- Closes the lower end of a sliding ladder tube, guides that end, and slows the tube as it sinks 272 mm. The aim is about a second instead of free fall.
- Tube it closes: 60 mm outside, 57.6 mm bore, with two opposite 6 mm holes 9 mm above its end (z = 0).
- Tube it runs in: 61.6 mm bore, drawn to within 0.1 mm, closed further down so that air is trapped. Two beads, each 8 mm high and 1.2 mm deep, are swaged outward in this bore; with the ladder drawn out, their middles lie 171 and 191 mm below z = 0, and the cap passes both.
- Free depth below z = 0 when closed: 32 mm.
- Side load on the guide: 0.9 kN, with the ladder standing still.
- Damp, dust and garage temperatures. It must go on by hand, without tools.
- 200,000 a year.

The cap is a piston, so one moulding has to guide, seal and leak by a known amount. Polypropylene suits the thin lip and takes up almost no water.

A 61.3 mm land, 3 mm high, guides the tube; 0.9 kN over 61.3 × 3 mm is about 5 MPa. Below it a 0.5 mm skirt flares to 61.9 mm, 0.3 mm over the bore, and seals by bending. A flat 30 mm from the axis, flush with the sliding tube, leaves a gap of about 7.5 mm² for the air. A 2 mm wall behind the flat closes the skirt there, so the leak is set by the flat as long as the rim touches the bore. At the two beads it does not: for over 7 mm each time only the land's 0.15 mm gap holds the air back, the leak is about 34 mm², and the tube sinks faster.

The skirt is sized for the cold. At 0 °C it has shrunk about 0.12 mm more than the aluminium, and in a bore 0.1 mm over size its rim is then still 0.08 mm over the bore. A rim of 61.68 mm, 0.08 mm over the bore when warm, would stand 0.07 mm clear all round, which adds about 14 mm² and nearly trebles the leak. The skirt is only 0.5 mm thick, to keep its drag low. A straight edge on the wall behind the flat, 30.45 mm from the axis, would only touch the skirt's inside at the rim, so the edge flares too and runs 0.3 mm into the skirt all the way down. The rim must not catch on the end of the tube below when it is put in, so that tube's designer is asked for a 0.3 mm chamfer inside its upper end. The closing time still has to be tested, warm and cold, and the mould tuned to the drawn bore.

A 13 mm plug enters the tube, and two 0.8 mm barbs snap into its holes, staying 0.4 mm inside its outer face. A narrow sloped rib hangs under the flat and ends 26 mm below the tube. It has no work here, as no lock pin stands in this cap's way.

The model, in FreeCAD:

```python
"""Damper cap 60."""

from math import radians, tan
import FreeCAD as App
import Part
from FreeCAD import Vector

TUBE_D = (64, 60)  # the tube below and the cap's own tube
TUBE_WALL = 1.2
GUIDE_PLAY = 0.15
TAB_UP = 4
TAB_W = 5.8
CAP_WALL, CAP_FLOOR, CAP_IN, CAP_BARB, CAP_BARB_UP = 2, 3, 13, 0.8, 9
DRAFT = 0.6
SKIRT_H, SKIRT_T, SKIRT_GRIP, RAMP_W, RAMP_H, RAMP_IN = 8, 0.5, 0.15, 4, 18, 6  # the grip keeps the rim on a wide bore in the cold


def cap_radii():
    """Of the cap's land and of its skirt's rim."""
    bore = TUBE_D[0] / 2 - TUBE_WALL
    return bore - GUIDE_PLAY, bore + SKIRT_GRIP


def make_damper_cap():
    """A piston in the tube below: its land guides, its thin skirt seals, and air bleeds past a flat that is flush with its own tube.
    The ramp under the flat has no work here: on the ladder's smaller caps it pushes back a lock pin, and this cap meets none."""
    r, (land, rim) = TUBE_D[1] / 2, cap_radii()
    bore, lean, tip = r - TUBE_WALL, CAP_IN * tan(radians(1)), r - RAMP_IN
    slope, ramp_slope = tan(radians(DRAFT)), tan(radians(1))
    cap = turned([(0, -CAP_FLOOR), (land - SKIRT_T, -CAP_FLOOR), (rim - SKIRT_T, -SKIRT_H), (rim, -SKIRT_H), (land, -CAP_FLOOR), (land, 0), (bore, 0), (bore - CAP_IN * slope, CAP_IN),
                  (bore - CAP_WALL + lean, CAP_IN), (bore - CAP_WALL, 0), (0, 0)])

    # ramp, its sides drafted from the floor down
    top_w = RAMP_W / 2 + CAP_FLOOR * ramp_slope
    low_w = RAMP_W / 2 - (r - CAP_FLOOR) * ramp_slope
    sides = face([Vector(0, y, z) for y, z in [(-top_w, 0), (top_w, 0), (low_w, -r), (-low_w, -r)]]).extrude(Vector(2 * r, 0, 0))
    points = [(tip - 6, -1), (r, -1), (r, -SKIRT_H), (tip, -SKIRT_H - RAMP_H), (tip - 2.5, -SKIRT_H - RAMP_H)]
    ramp = face([Vector(x, -RAMP_W, z) for x, z in points]).extrude(Vector(0, 2 * RAMP_W, 0)).common(sides)

    # wall behind the flat, its edge flared to stay inside the skirt
    back = r - CAP_WALL
    points = [(back, -CAP_FLOOR), (2 * r, -CAP_FLOOR), (2 * r, -SKIRT_H), (back + (SKIRT_H - CAP_FLOOR) * ramp_slope, -SKIRT_H)]
    wall = face([Vector(x, -r, z) for x, z in points]).extrude(Vector(0, 2 * r, 0))
    wall = wall.common(turned([(0, -CAP_FLOOR), (land - 0.2, -CAP_FLOOR), (rim - 0.2, -SKIRT_H), (0, -SKIRT_H)]))

    # flat
    flat = Part.makeBox(r, r, 2 * r, Vector(r, -r / 2, -r))
    cap = cap.fuse(wall).removeSplitter().fuse(ramp).removeSplitter().cut(flat)

    # barbs for the tube's holes
    barb = make_barb(bore, CAP_BARB).rotated(Vector(0, 0, 0), Vector(1, 0, 0), 180).translated(Vector(0, 2 * bore, CAP_BARB_UP + TAB_UP))
    for angle in (90, 270):
        cap = cap.fuse(barb.rotated(Vector(0, 0, 0), Vector(0, 0, 1), angle))
    return cap.removeSplitter()


def make_barb(r, high):
    """Round, to suit the tube's hole, with a ramp below."""
    points = [(r + 0.4, TAB_UP - TAB_W / 2), (r + 1, TAB_UP - TAB_W / 2), (r + 1, TAB_UP + TAB_W / 2), (r - high, TAB_UP + TAB_W / 2), (r - high, TAB_UP)]
    barb = face([Vector(-TAB_W / 2, y, z) for y, z in points]).extrude(Vector(TAB_W, 0, 0))
    return barb.common(Part.makeCylinder(TAB_W / 2, 1.5 * r, Vector(0, 0, TAB_UP), Vector(0, 1, 0)))


def turned(points):
    """A round piece from its half section, (radius, height)."""
    return face([Vector(x, 0, z) for x, z in points]).revolve(Vector(0, 0, 0), Vector(0, 0, 1), 360)


def face(corners):
    """A flat face from its corners."""
    return Part.Face(Part.makePolygon(corners + corners[:1]))


result = make_damper_cap()
Part.show(result)
```
